- Threaded collar that locks a disposable Luer tip onto a glue outlet.
- Datum: the outlet fitting's flat stop face, 10.1 mm across. Ahead of it a Luer nipple, 4.4 mm at its root, projects 7.5 mm.
- Behind the face the fitting has an M12×1 thread, from 1.9 to 6.8 mm back. A fixed hexagon begins 9.6 mm back.
- Tip: hub 6.6 mm, two lugs 7.8 mm across, for a Luer lock to ISO 80369-7. Seated, its hub begins 1.2 mm ahead of the face, and the lugs' front flanks lie 2.2 mm ahead of it.
- The tip is changed by hand with half a turn; the collar must stay put meanwhile.
- Glue at 1 MPa pushes the tip off with about 15 N.
- Wiped with white spirit.
- Yearly need: 1,500.

Two threads meet in this part. The rear has M12×1, 6 mm long, and a step 7 mm from the rear end that lands on the fitting's stop face. Tightened there with a spanner, the nut stays on when a tip is twisted off.

The front is the Luer lock: two starts, 5 mm lead, 7 mm core and 8 mm major diameter. Half a turn moves the tip 2.5 mm, enough to seat it on the taper or draw it off. The lugs carry the 15 N.

It is 11.5 mm long. That leaves 2.6 mm to the fitting's hexagon behind, and the nipple stands 3 mm out in front, so a tip finds the taper before the thread.

Hexagon bar of 14 mm in 303 gives the spanner flats without milling. Both ends are chamfered, and the front mouth opens by 0.7 mm a side to lead the hub in.

The model, in CadQuery:

```python
"""Tip nut. z runs from its rear end toward the tip; the fitting's stop face lies at z = 7."""

from math import cos, radians, tan
import cadquery as cq

EDGE = 0.3  # broken edge and small lead-in
THREAD_LEAD = 0.7  # lead-in of fine and pipe threads
M12_FINE = (12, 1, 11)
BARREL_L = 27
SPACER_L = 17
BODY_Z = BARREL_L + SPACER_L
BODY_L = 45
NOSE_Z = BODY_Z + BODY_L
NOSE_L = 41.5
ADAPTER_Z = NOSE_Z + NOSE_L
HEX_AF, HEX_FACE_D = 14, 13.8
HEX_AC = HEX_AF / cos(radians(30))
HEX_OVER_D = HEX_AC + 0.4
ADAPTER_FACE = 13
NIPPLE_L = 7.5
LUER_LOCK, LUER_STARTS = (8, 5, 7), 2  # major diameter, lead, core
LUER_GROOVE_W, LUER_FLANK = 1.5, 25  # width at the major diameter; degrees
LUG_TOP = 1
TIP_ENTRY = 6.3
NUT_GAP, NUT_L = 6, 11.5
NUT_THREAD_L = 6  # M12 x 1
NUT_DEPTH = ADAPTER_FACE - NUT_GAP
TIP_Z = ADAPTER_Z + ADAPTER_FACE + NIPPLE_L - TIP_ENTRY
LUER_GROOVE_Z = TIP_Z - ADAPTER_Z - NUT_GAP + LUG_TOP - LUER_GROOVE_W / 2  # the groove's front flank lies on the lugs


def section(points):
    """Half section for a revolve about z."""
    return cq.Workplane("XZ").polyline([(d / 2, z) for d, z in points]).close()


def to_axis(points):
    """Half section of everything between a contour and the axis."""
    return section([(0, points[0][1]), *points, (0, points[-1][1])])


def shaft_end(d, z, way, size=EDGE):
    """A chamfered shaft end at z, the shaft running on along way."""
    return [(d - 2 * size, z), (d, z + way * size)]


def mouth(d, z, way, size=EDGE):
    """A chamfered mouth at z, the bore running on along way."""
    return [(d + 2 * size, z), (d, z + way * size)]


NUT_REAR = shaft_end(HEX_OVER_D, 0, 1, (HEX_OVER_D - HEX_FACE_D) / 2)
NUT_FRONT = [(d, NUT_L - z) for d, z in NUT_REAR]
NUT_MOUTH = mouth(LUER_LOCK[2], NUT_L, -1, THREAD_LEAD)


def luer_flank(d):
    """How far a flank of the Luer lock thread has opened at the diameter d."""
    return (LUER_LOCK[0] - d) / 2 * tan(radians(LUER_FLANK))


def luer_helix(points, degrees):
    """A section swept along the Luer lock's right-hand helix."""
    lead = LUER_LOCK[1]
    path = cq.Wire.makeHelix(lead, lead * degrees / 360, LUER_LOCK[0] / 2)
    return section(points).sweep(path, isFrenet=True)


major, lead, core = LUER_LOCK
inside, half = core - 2 * EDGE, LUER_GROOVE_W / 2
groove = luer_helix([(inside, -half - luer_flank(inside)), (major, -half), (major, half), (inside, half + luer_flank(inside))], 360)

blank = to_axis(NUT_REAR + NUT_FRONT[::-1]).revolve(360, (0, 0, 0), (0, 1, 0))
bore = to_axis([*mouth(M12_FINE[0], 0, 1), (M12_FINE[0], NUT_THREAD_L), (M12_FINE[2], NUT_THREAD_L), (M12_FINE[2], NUT_DEPTH),
                (core, NUT_DEPTH), *NUT_MOUTH[::-1]]).revolve(360, (0, 0, 0), (0, 1, 0))
nut = cq.Workplane("XY").polygon(6, HEX_AC).extrude(NUT_L).intersect(blank).cut(bore)
for z in (LUER_GROOVE_Z - lead, LUER_GROOVE_Z):
    for start in range(LUER_STARTS):
        nut = nut.cut(groove.rotate((0, 0, 0), (0, 0, 1), start * 360 / LUER_STARTS).translate((0, 0, z)))

result = nut
```
